Coolant and knocks must be kept from an encoder on the back of a motor, and its plug needs a firm seat. From the motor's rear face and axis, the mating pad is 73.9 across and 2.5 high with a 1.5 mm O-ring round its root, and M4 threads lie at (±37, ±24); the encoder inside reaches radius 34 near the foot and a height of 38.4; a screwed hollow lid closes the far end, no higher than 44; and the signal receptacle faces -y with its axis at height 22, a 22 mm square flange with M2 screws 17 apart, a body 11.6 across that reaches 9.5 inward, wired to the encoder, and a mouth that stands 11.6 outside its seat and at most 65 from the axis. It must hold IP67 at up to 100 °C, and 20,000 are made a year.

A round pot with a square block on its side is a casting by nature, and at 20,000 a year a die-casting in A380. Foot, lid face and receptacle seat are machined.

The pot is 36.3 mm high. Its bore has a radius of 36.3 mm at the foot, clear of the encoder's ears, and tapers by 1.6° so the core pulls out at the foot. The wall stays near 3.8 mm.

The receptacle's seat lies 48.4 mm from the axis, which puts the mouth at 60. Behind it a pocket, cored from the lid's end, makes room for contact tails and wires. The wall between, at least 6.6 mm thick, takes blind M2 threads 4 mm deep. The pocket's sides have 5° of draft, so the two halves of the die can shut on each other at its opening to the bore.

At the foot a recess 1.15 mm deep squeezes the O-ring by 23%. The M4 feet lie outside it, and the lid's M3 threads are blind, so no screw opens a leak.

The model, in FreeCAD:

```python
"""Encoder housing."""

import math
import FreeCAD as App
import Part
from FreeCAD import Vector

BRACKET_DEPTH = 111.5
LID_DEPTH = 149
SIGNAL_DEPTH = 133.5
LEAD_IN = 0.5  # the foot's register is this much deeper than the pad is high
CLEAR = {2: 2.4, 2.5: 2.9, 3: 3.4, 4: 4.5, 5: 5.5}  # clearance holes
PITCH = {2: 0.4, 2.5: 0.45, 3: 0.5, 4: 0.7, 5: 0.8}
GASKET_GAP = 1.2
RING_GROOVE_W = 2.1
CORE_DRAFT = 3
PAD_D = 74
PAD_H = 2.5
HOUSING_L, HOUSING_R, HOUSING_BORE_R, HOUSING_DRAFT, BORE_DRAFT = LID_DEPTH - GASKET_GAP - BRACKET_DEPTH, 40, 36.3, 1.3, 1.6
FOOT_R, FOOT_H, EAR_D = 41.5, 11.2, 9.6
FOOT_RIB_D, FOOT_RIB_ANGLES = 4.6, (232, 308)
EARS = [(x, y) for x in (-37, 37) for y in (-24, 24)]
BOSS_D, INNER_BOSS_D = 11.2, 7.8
BOSSES = [(-37, 4), (37, 4), (0, 37)]
BLOCK_W, BLOCK_TO, BLOCK_SCREW = 26.6, 49.3, (0, -43.6)
LID_SCREWS, LID_TAP = [*BOSSES, BLOCK_SCREW], 4.5
BLOCK_POCKET_W, BLOCK_POCKET_TO, BLOCK_FLOOR, BLOCK_RIB_D, FOOT_POCKET = 20.8, 41.8, 15, 8.6, (41.5, 47, 10)  # the last: from y, to y, depth
BLOCK_POCKET_L, BLOCK_POCKET_R = 15, 1.5
WINDOW_DRAFT = 5  # on the sides of the block's pocket: its window to the bore then leans 3 degrees, and the die's halves shut there
SEAT_Y, SEAT_FROM, SIGNAL_HOLE, SIGNAL_SCREW_PITCH, SIGNAL_TAP = 48.4, 10, 12, 17, 4
FOOT_RECESS_D, FOOT_RECESS_H = PAD_D + 2 * RING_GROOVE_W, 1.15  # for the O-ring round the pad
LID_DRAFT = 2


def polar(r, degrees):
    return r * math.cos(math.radians(degrees)), r * math.sin(math.radians(degrees))


def lean(height, degrees):
    return height * math.tan(math.radians(degrees))


def outline(arcs, inset, z):
    """Edges through tangent arcs (x, y, radius, from angle, to angle), joined by lines; hollow arcs run clockwise."""
    rounds = [(x, y, r - inset if end > start else r + inset, start, end) for x, y, r, start, end in arcs]
    edges = []
    for i, (x, y, r, start, end) in enumerate(rounds):
        edges.append(Part.makeCircle(r, Vector(x, y, z), Vector(0, 0, 1), min(start, end), max(start, end)))
        next_x, next_y, next_r, next_start, _ = rounds[(i + 1) % len(rounds)]
        here = Vector(x, y, z) + Vector(*polar(r, end), 0)
        there = Vector(next_x, next_y, z) + Vector(*polar(next_r, next_start), 0)
        if here.distanceToPoint(there) > 0.001:
            edges.append(Part.LineSegment(here, there).toShape())
    return edges


def half_section(*corners):
    """Corners (radius, z) of a round piece."""
    points = [Vector(r, 0, z) for r, z in corners]
    return Part.Face(Part.makePolygon(points + points[:1]))


def drafted(arcs, amount, degrees):
    """A level outline extruded from z = 0, with sides that lean in by that angle."""
    foot = outline(arcs, 0, 0)
    top = outline(arcs, lean(amount, degrees), amount)
    faces = [Part.Face(Part.Wire(foot)), Part.Face(Part.Wire(top))]
    for low, high in zip(foot, top):
        a, b = low.valueAt(low.FirstParameter), low.valueAt(low.LastParameter)
        c, d = high.valueAt(high.LastParameter), high.valueAt(high.FirstParameter)
        if isinstance(low.Curve, Part.Circle):
            turn = math.degrees(low.LastParameter - low.FirstParameter)
            faces.append(Part.LineSegment(a, d).toShape().revolve(low.Curve.Center, Vector(0, 0, 1), turn))
        else:
            faces.append(Part.Face(Part.makePolygon([a, b, c, d, a])))
    return Part.Solid(Part.Shell(faces))


def drilled_depth(d, tapped):
    return tapped + 2 * PITCH[d]


def tapped_hole(d, tapped):
    """A blind thread from z = 0 along +z, with the rest of its core hole and the drill's point."""
    core, deep = (d - PITCH[d]) / 2, drilled_depth(d, tapped)
    section = half_section((0, 0), (d / 2, 0), (d / 2, tapped), (core, tapped), (core, deep), (0, deep + lean(core, 20)))
    return section.revolve(Vector(0, 0, 0), Vector(0, 0, 1), 360)


def bumped_circle(radius, root, bumps):
    """Arcs round a circle with bumps (angle, half angle between its root fillets, half turn of its tip, arcs of its tip)."""
    bumps = sorted(bumps)
    arcs = []
    for i, (angle, half, turn, tip) in enumerate(bumps):
        arcs.append((*polar(radius + root, angle - half), root, angle - half + 180, angle - turn + 180))
        arcs += tip
        arcs.append((*polar(radius + root, angle + half), root, angle + turn + 180, angle + half + 180))
        following = bumps[(i + 1) % len(bumps)]
        start = angle + half
        arcs.append((0, 0, radius, start, start + (following[0] - following[1] - start) % 360))
    return arcs


def housing_outline():
    """Round, with three screw bosses and the block for the receptacle; the lid has it too."""
    root, corner = 1, 2.5
    reach = HOUSING_R + root
    bumps = []
    for x, y in BOSSES:
        far, angle = math.hypot(x, y), math.degrees(math.atan2(y, x))
        half = math.acos((reach**2 + far**2 - (BOSS_D / 2 + root) ** 2) / (2 * reach * far))
        turn = math.degrees(math.atan2(reach * math.sin(half), reach * math.cos(half) - far))
        bumps.append((angle, math.degrees(half), turn, [(x, y, BOSS_D / 2, angle - turn, angle + turn)]))
    x, y = BLOCK_W / 2 - corner, corner - BLOCK_TO
    half = math.degrees(math.asin((BLOCK_W / 2 + root) / reach))
    bumps.append((-90, half, 90, [(-x, y, corner, 180, 270), (x, y, corner, 270, 360)]))
    return bumped_circle(HOUSING_R, root, bumps)


def housing_bore():
    inset = lean(HOUSING_L, BORE_DRAFT)
    # the seams of the cones lie where the bosses meet the wall
    bore = Part.makeCone(HOUSING_BORE_R, HOUSING_BORE_R - inset, HOUSING_L).rotated(Vector(0, 0, 0), Vector(0, 0, 1), 90)
    for x, y in BOSSES:
        boss = Part.makeCone(INNER_BOSS_D / 2, INNER_BOSS_D / 2 + inset, HOUSING_L, Vector(math.hypot(x, y), 0, 0))
        bore = bore.cut(boss.rotated(Vector(0, 0, 0), Vector(0, 0, 1), math.degrees(math.atan2(y, x))))
    return bore


def block_room():
    """The block's pocket, from the lid's face down to its floor, round the rib for the lid's screw."""
    deep = HOUSING_L - BLOCK_FLOOR
    side, end = lean(deep, WINDOW_DRAFT), lean(deep, BORE_DRAFT)
    x, near, far = BLOCK_POCKET_W / 2, BLOCK_POCKET_TO - BLOCK_POCKET_L, BLOCK_POCKET_TO
    # the wedge widens along y, and is then stood up
    room = Part.makeWedge(side - x, BLOCK_FLOOR, near + end, near, -x, x - side, HOUSING_L, far - end, far, x)
    room.rotate(Vector(0, 0, 0), Vector(1, 0, 0), 90)
    room = room.makeFillet(BLOCK_POCKET_R, [e for e in room.Edges if e.BoundBox.ZLength > 1])
    rib = Part.makeCone(BLOCK_RIB_D / 2 + end, BLOCK_RIB_D / 2, deep, Vector(*BLOCK_SCREW, BLOCK_FLOOR))
    return room.cut(rib)


def signal_screws():
    return [(x * SIGNAL_SCREW_PITCH / 2, y * SIGNAL_SCREW_PITCH / 2) for x in (-1, 1) for y in (-1, 1)]


def housing_register_corners():
    return [(FOOT_RECESS_D / 2, 0), (FOOT_RECESS_D / 2, FOOT_RECESS_H), (PAD_D / 2 + 0.3, FOOT_RECESS_H), (PAD_D / 2, FOOT_RECESS_H + 0.3), (PAD_D / 2, PAD_H + LEAD_IN)]


def housing_casting():
    """Built from its foot at z = 0 toward the lid."""
    housing = drafted(housing_outline(), HOUSING_L, HOUSING_DRAFT).fuse(housing_foot()).removeSplitter()
    root = HOUSING_R - lean(FOOT_H, HOUSING_DRAFT)
    housing = housing.makeFillet(0.6, [e for e in housing.Edges if isinstance(e.Curve, Part.Circle) and abs(e.Curve.Radius - root) < 0.01])
    housing = housing.cut(housing_bore())
    # the block is cored out from both ends
    housing = housing.cut(block_room())
    near, far, deep = FOOT_POCKET
    r = BLOCK_POCKET_R
    x = BLOCK_POCKET_W / 2 - r
    pocket = [(x, -near - r, r, 0, 90), (-x, -near - r, r, 90, 180), (-x, r - far, r, 180, 270), (x, r - far, r, 270, 360)]
    return housing.cut(drafted(pocket, deep, CORE_DRAFT))


def housing_foot():
    root = 1.5
    half = math.degrees(math.asin((EAR_D / 2 + root) / (FOOT_R + root)))
    bumps = []
    for x, y in EARS:
        angle = math.degrees(math.atan2(y, x))
        bumps.append((angle, half, 90, [(x, y, EAR_D / 2, angle - 90, angle + 90)]))
    foot = drafted(bumped_circle(FOOT_R, root, bumps), FOOT_H, LID_DRAFT)
    # the seam of each rib's cone lies inside the foot
    rib = Part.makeCone(FOOT_RIB_D / 2, FOOT_RIB_D / 2 - lean(FOOT_H, LID_DRAFT), FOOT_H, Vector(0.5 - FOOT_R, 0, 0))
    ribs = [rib.rotated(Vector(0, 0, 0), Vector(0, 0, 1), angle - 180) for angle in FOOT_RIB_ANGLES]
    return foot.multiFuse(ribs).removeSplitter()


housing = housing_casting()
register = half_section((0, 0), *housing_register_corners(), (0, PAD_H + LEAD_IN))
housing = housing.cut(register.revolve(Vector(0, 0, 0), Vector(0, 0, 1), 360))
# the receptacle's seat
housing = housing.cut(Part.makeBox(2 * BLOCK_W, BLOCK_W, HOUSING_L, Vector(-BLOCK_W, -SEAT_Y - BLOCK_W, SEAT_FROM)))
signal_z = SIGNAL_DEPTH - BRACKET_DEPTH
housing = housing.cut(Part.makeCylinder(SIGNAL_HOLE / 2, SEAT_Y - HOUSING_BORE_R + 4, Vector(0, -SEAT_Y, signal_z), Vector(0, 1, 0)))
for x, y in signal_screws():
    place = App.Placement(Vector(x, -SEAT_Y, signal_z + y), App.Rotation(Vector(1, 0, 0), -90))
    housing = housing.cut(tapped_hole(2, SIGNAL_TAP).transformed(place.toMatrix()))
for x, y in EARS:
    housing = housing.cut(Part.makeCylinder(CLEAR[4] / 2, HOUSING_L, Vector(x, y, 0)))
for x, y in LID_SCREWS:
    place = App.Placement(Vector(x, y, HOUSING_L), App.Rotation(Vector(1, 0, 0), 180))
    housing = housing.cut(tapped_hole(3, LID_TAP).transformed(place.toMatrix()))

result = housing.removeSplitter()
Part.show(result)
```
